This shaft carries a robot's drive wheel on its overhanging end and the last gear between two ball bearings.

- Datum: the inner end. Positions are in mm along the axis.
- 0 to 7: bearing, 15 bore. 33 to 43: bearing, 17 bore, inner ring 22.8 outside.
- 18 to 32: gear, 20 bore, 6 mm keyway. It is fitted from the inner end.
- 43 to 58.5: loose sleeve, 17 bore. 58.5 to 90.5: aluminium wheel hub, 17 bore, 5 mm keyway. An M6 screw and washer clamp both against the bearing.
- 8 to 17: a neighbouring gear, 66.4 across, turns on an axis 42.5 away.
- The wheel's middle, at 74.5, takes 500 N radially. Peak torque is 20 N m, in both directions.
- 1,000 a year.

Bending peaks at the outer bearing: 500 N x 36.5 mm = 18 N m, or 38 MPa on 17 mm. Torsion adds 21 MPa. 42CrMo4 carries this with ample reserve for fatigue. The shaft is turned from both ends, and its seats are ground.

Diameters rise from each end to a 22 mm collar. The gear stops against one side and the outer bearing against the other, still below the 22.8 mm ring. Between 7 and 17.5 mm the shaft is 17 mm thick, which clears the neighbouring gear by 0.8 mm; the 20 mm gear seat would foul it there.

The wheel's keyseat is 28 mm long because the hub is soft: 20 N m presses its keyway with about 51 MPa. The seat is 3 mm deep and leaves 2.5 mm of steel over the M6 thread. The shaft ends 0.5 mm inside the hub, so the washer clamps the hub and not the shaft.

CAD program (CadQuery, mm):

```python
"""Output shaft."""

import cadquery as cq

WHEEL_W = 32
HALF_TRACK = 222.5
CASE_X = 145
CASE_FLOOR = 10
CASE_H = 36
FLOOR_X, LID_X = CASE_X + CASE_FLOOR, CASE_X + CASE_H
WHEEL_X = HALF_TRACK - WHEEL_W / 2
FIRST_W, SECOND_W, GEAR_GAP = 9, 14, 1
BEARINGS = {"6900": (10, 22, 6, 13.8), "6902": (15, 28, 7, 19.2), "6003": (17, 35, 10, 22.8)}  # ISO 15: bore, outside, width; inner ring
PRESS = 0.03
LAY_SEAT, GEAR_SEAT, WHEEL_SEAT = 12, 20, 17
KEYS = {LAY_SEAT: (4, 8, 2.5), GEAR_SEAT: (6, 12, 3.5), WHEEL_SEAT: (5, 28, 3)}  # DIN 6885 A: width, length, depth in the shaft


def spun(points):
    """Revolves a profile of (radius, z) about z."""
    return cq.Workplane("XZ").polyline(points).close().revolve(360, (0, 0, 0), (0, 1, 0))


def stepped(steps, lead=0.5):
    """The profile of a shaft from (diameter, length) steps, with a lead-in at each end."""
    points, z = [], 0
    for d, length in steps:
        points += [(d / 2, z), (d / 2, z + length)]
        z += length
    first, last = points[0][0], points[-1][0]
    return [(first - lead, 0), (first, lead), *points[1:-1], (last, z - lead), (last - lead, z)]


def key_floor(d):
    return d / 2 - KEYS[d][2]


def blind_thread(d, pitch, z, way, depth):
    """A tapped hole on the axis, with the tap drill's hole and point under it."""
    core, drilled = (d - pitch) / 2, depth + 4 * pitch
    return spun([(r, z + way * h) for r, h in ((0, 0), (d / 2, 0), (d / 2, depth), (core, depth), (core, drilled), (0, drilled + 0.6 * core))])


JOURNAL = 0.01  # k5
SLEEVE_X = LID_X + BEARINGS["6003"][2]
OUTPUT_STEPS = [(15 + JOURNAL, 7), (17, FIRST_W + 1.5 * GEAR_GAP), (GEAR_SEAT - 0.4, GEAR_GAP / 2), (GEAR_SEAT + PRESS, SECOND_W), (22, GEAR_GAP),
                (17 + JOURNAL, SLEEVE_X - LID_X), (WHEEL_SEAT - 0.02, WHEEL_X + WHEEL_W - 0.5 - SLEEVE_X)]
OUTPUT_X = FLOOR_X - OUTPUT_STEPS[0][1]
GEAR_X = LID_X - GEAR_GAP - SECOND_W
OUTPUT_KEYS = {GEAR_SEAT: GEAR_X + SECOND_W / 2 - OUTPUT_X, WHEEL_SEAT: WHEEL_X + WHEEL_W / 2 - 1 - OUTPUT_X}
END_THREAD = 15

profile = stepped(OUTPUT_STEPS)
shaft = spun([(0, 0), *profile, (0, profile[-1][1])])
shaft = shaft.cut(blind_thread(6, 1, profile[-1][1], -1, END_THREAD))
for d, z in OUTPUT_KEYS.items():
    key, length, _ = KEYS[d]
    shaft = shaft.cut(cq.Workplane("YZ", origin=(key_floor(d), 0, z)).slot2D(length, key, 90).extrude(5))

result = shaft
```
